- The turning iron of a two-pole, 50 Hz cage motor that gives 1.3 N·m at about 2,800 rpm. We build 10,000 motors a year.
- Shaft: steel, with a 19.6 mm seat that ends at a 22 mm collar on the pump side. The core stands against the collar and must not slip when hot.
- Stator: 58 mm bore, 60 mm long, 24 slots. Its middle lies 30 mm behind the collar. Air gap 0.3 mm.
- Cage: aluminium, die cast straight into the core's openings. It needs at least 650 mm² of bar section in all, since the alloy conducts worse than pure aluminium.
- The motor must start from any position and run quietly.

Iron that sees a changing field has to be laminated, so the core is stamped from 0.5 mm electrical steel and stacked to the stator's 60 mm.

There are 22 openings against 24 stator slots. With equal numbers, teeth could face teeth all round and hold the rotor at standstill. The stack is also twisted by 15°, one stator slot, so that each bar passes a slot edge gradually.

Each opening is pear-shaped, 1.6 mm wide at the foot and 4.1 mm at the head. That gives about 32 mm² a bar, 700 mm² in all, and leaves nearly parallel teeth of about 3.3 mm. The openings stop 0.85 mm under the surface, and this bridge keeps the molten aluminium in.

The outside is 57.4 mm, for the air gap. The bore is 19.56 mm, 0.04 mm under the shaft, and is shrunk on; both are steel, so the grip stays when hot. Only 6.7 mm of core lies inside the bars, and the steel shaft helps to carry the flux across.

The model, in CadQuery:

```python
"""Rotor core. z runs along the shaft toward the pump, from the core's middle; the collar's face is at z = 30."""

import cadquery as cq

STATOR_BORE = 58
CORE_L = 60
AIR_GAP = 0.3
SLOTS = 24
BARS = 22
BAR_R = (17.3, 25.8)
BAR_W = (1.6, 4.1)
SKEW = 360 / SLOTS  # of the bars, one stator slot
SHAFT_D = 19.6
CORE_D, CORE_BORE = STATOR_BORE - 2 * AIR_GAP, SHAFT_D - 0.04  # shrunk on the shaft


def make_ring(outside, bore, height, z=0):
    return (
        cq.Workplane("XY", origin=(0, 0, z))
        .circle(outside / 2)
        .circle(bore / 2)
        .extrude(height)
    )


def cage_bars():
    bar = (
        cq.Workplane("XY", origin=(0, 0, -CORE_L / 2))
        .moveTo(BAR_R[0], BAR_W[0] / 2)
        .threePointArc((BAR_R[0] - BAR_W[0] / 2, 0), (BAR_R[0], -BAR_W[0] / 2))
        .lineTo(BAR_R[1], -BAR_W[1] / 2)
        .threePointArc((BAR_R[1] + BAR_W[1] / 2, 0), (BAR_R[1], BAR_W[1] / 2))
        .close()
        .twistExtrude(CORE_L, SKEW)
        .val()
    )
    return (
        cq.Workplane("XY")
        .polarArray(0, 0, 360, BARS)
        .eachpoint(lambda loc: bar.moved(loc))
    )


stock = 0

core = make_ring(CORE_D + 2 * stock, CORE_BORE - 2 * stock, CORE_L, -CORE_L / 2)
core = core.cut(cage_bars())

result = core
```
